In a small 48 V motor, each stator tooth carries a machine-wound coil of 0.5 mm enamelled wire. A liner on each side of the tooth keeps the wire off the steel.

- The tooth is 5.4 mm thick and 62 mm long. Its flank runs from 20.7 to 28 mm from the motor's axis.
- At the inner end a shoe juts out to 3.9 mm from the tooth's centreline, sloping 20 degrees toward the axis. At the outer end the yoke stands square to the flank.
- The next tooth's half of the slot begins on a line from the axis, 15 degrees off the tooth's centreline.
- At both ends of the tooth a plastic saddle, just as thick as the tooth, runs on straight for 1.2 mm before it rounds off.
- The coil needs nearly all the slot, so every tenth of a millimetre counts.
- Winding temperature: 120 °C.
- 240,000 a year.

Space rules out a moulded wall, so the liner is PPSU film, 0.2 mm thick, which stands the 120 °C. It is cut from the roll on a steel-rule die and creased twice, which suits 240,000 a year.

The middle panel lies on the flank. One leg, 4 mm long, covers the yoke and ends just over 0.3 mm short of the 15-degree line. The other, 2.2 mm long, follows the shoe's 20-degree slope and runs on past its tip by more than 1 mm, so the innermost wires can't touch the steel edge. It too stops short of the neighbour's half.

The liner is 64 mm long. It stands 1 mm over the steel at each end and overlaps the straight part of the saddle, which covers the sharp corner of the tooth where the wire bends round.

The model, in build123d:

```python
"""Slot liner."""

import math
from build123d import *

CORE_DRAFT = 1.5
STACK = 62
TOOTH_HALF = 2.7
YOKE_Y = 28
SHOE_Y = 20.7
SHOE_SLOPE = 20
LINER, LINER_OVER, LINER_LEGS = 0.2, 1, (2.2, 4)


def lean(height, degrees=CORE_DRAFT):
    return height * math.tan(math.radians(degrees))


LINER_FROM = SHOE_Y + lean(2 * LINER, (90 - SHOE_SLOPE) / 2)
LINER_TO = YOKE_Y - 2 * LINER

x = TOOTH_HALF + LINER / 2
with BuildPart() as liner:
    with BuildSketch():
        with BuildLine():
            wall = Line((x, LINER_FROM), (x, LINER_TO))
            top = JernArc(wall @ 1, (0, 1), 1.5 * LINER, -90)
            PolarLine(top @ 1, LINER_LEGS[1], 0)
            foot = JernArc(wall @ 0, (0, -1), 1.5 * LINER, 90 - SHOE_SLOPE)
            PolarLine(foot @ 1, LINER_LEGS[0], -SHOE_SLOPE)
        trace(line_width=LINER)
    extrude(amount=STACK / 2 + LINER_OVER, both=True)

result = liner.part
```
